Background: a small brushed motor in a toy car drives the axle through a single pair of gears. This is the gear on the motor.

- Datum: the motor's front face. Its plain steel shaft, 2.0 mm across, stands out 9 mm. A bearing boss takes up the first 1.6 mm.
- The mating gear is acetal: 60 teeth, module 0.5, 20°, no profile shift. Its teeth lie between 5.3 and 8.1 mm from the datum, end float included.
- The centres stand 17.07 mm apart, opening to 17.17 mm when the car hangs on its axle.
- The reduction is 7.5 to 1.
- The nearest part beyond is 13.1 mm from the datum.
- Torque is 1 mN m stalled, at up to 5,000 rpm. It must hold on the smooth shaft.
- 100,000 a year.

60 / 7.5 leaves 8 teeth, and so few bring two problems: undercut flanks and little material over the shaft. A profile shift of +0.35 eases both. It moves the root out to 1.55 mm radius, which leaves 0.5 mm over the 2.05 mm guide bore; unshifted it would be 0.35 mm. It also brings the working centre distance to 17.17 mm, just where the gears run. The tips are shortened to 0.8 of a module above the shifted line, so they do not come to a point.

The pinion is 5 mm long and ends level with the shaft's tip, so it covers 4 to 9 mm from the motor and the whole float of the gear.

PA6 is tough enough for the thin root and pairs well with acetal. The bore grips on its last 2 mm, at 1.92 mm. The ring gate sits at that end, away from the lead-in.

CAD program (build123d, mm):

```python
"""Pinion. Its end towards the motor lies on z = 0, 4 mm from the motor's front face; +z points to the shaft's tip."""

import math
from build123d import *

PRESS_BORE, GUIDE_BORE = 1.92, 2.05  # a hub slides on over its guide and is tight only on a short land at its end
GRIP = 2
LEAD_IN = 0.3
MODULE = 0.5
PRESSURE = math.radians(20)
BACKLASH = 0.05  # off each gear's tooth
PINION_TEETH, PINION_SHIFT, PINION_L = 8, 0.35, 5
SIDES = (-1, 1)


def polar(radius, degrees):
    return radius * math.cos(math.radians(degrees)), radius * math.sin(math.radians(degrees))


def half_section(*points):
    """The (radius, z) outline of a round feature."""
    with BuildSketch(Plane.XZ) as section:
        Polygon(*points, align=None)
    return section.sketch


def press_bore(mouth, end, grip=GRIP):
    """The section of a bore for a pushed-in shaft: lead-in, guide, and the land that grips."""
    inward = math.copysign(1, end - mouth)
    land, guide, tight = end - inward * grip, GUIDE_BORE / 2, PRESS_BORE / 2
    return half_section((0, mouth), (guide + 0.2, mouth), (guide, mouth + inward * LEAD_IN), (guide, land - inward * LEAD_IN), (tight, land), (tight, end), (0, end))


def toothed(teeth, z, shift=0, addendum=1):
    """The outline of an involute gear, with a tooth on +x."""
    pitch = MODULE * teeth / 2
    base, root, tip = pitch * math.cos(PRESSURE), pitch - MODULE * (1.25 - shift), pitch + MODULE * (addendum + shift)
    half = (math.pi / 2 + 2 * shift * math.tan(PRESSURE) - BACKLASH / MODULE) / teeth + math.tan(PRESSURE) - PRESSURE
    radii = (max(base, root), (max(base, root) + tip) / 2, tip)

    def flank(radius, tooth, side):
        roll = math.acos(min(base / radius, 1))
        return polar(radius, 360 * tooth / teeth + side * math.degrees(half - math.tan(roll) + roll))

    edges = []
    for tooth in range(teeth):
        for side in SIDES:
            edges.append(Edge.make_three_point_arc(*(flank(radius, tooth, side) for radius in radii)))
            if base > root:
                edges.append(Edge.make_line(flank(root, tooth, side), flank(base, tooth, side)))
        edges.append(Edge.make_three_point_arc(flank(tip, tooth, -1), polar(tip, 360 * tooth / teeth), flank(tip, tooth, 1)))
        edges.append(Edge.make_three_point_arc(flank(root, tooth, 1), polar(root, 360 * (tooth + 0.5) / teeth), flank(root, tooth + 1, -1)))
    with BuildSketch(Plane.XY.offset(z)) as outline:
        make_face(edges)
    return outline.sketch


with BuildPart() as pinion:
    extrude(toothed(PINION_TEETH, 0, PINION_SHIFT, 0.8), PINION_L)
    revolve(press_bore(0, PINION_L), Axis.Z, mode=Mode.SUBTRACT)

result = pinion.part
```
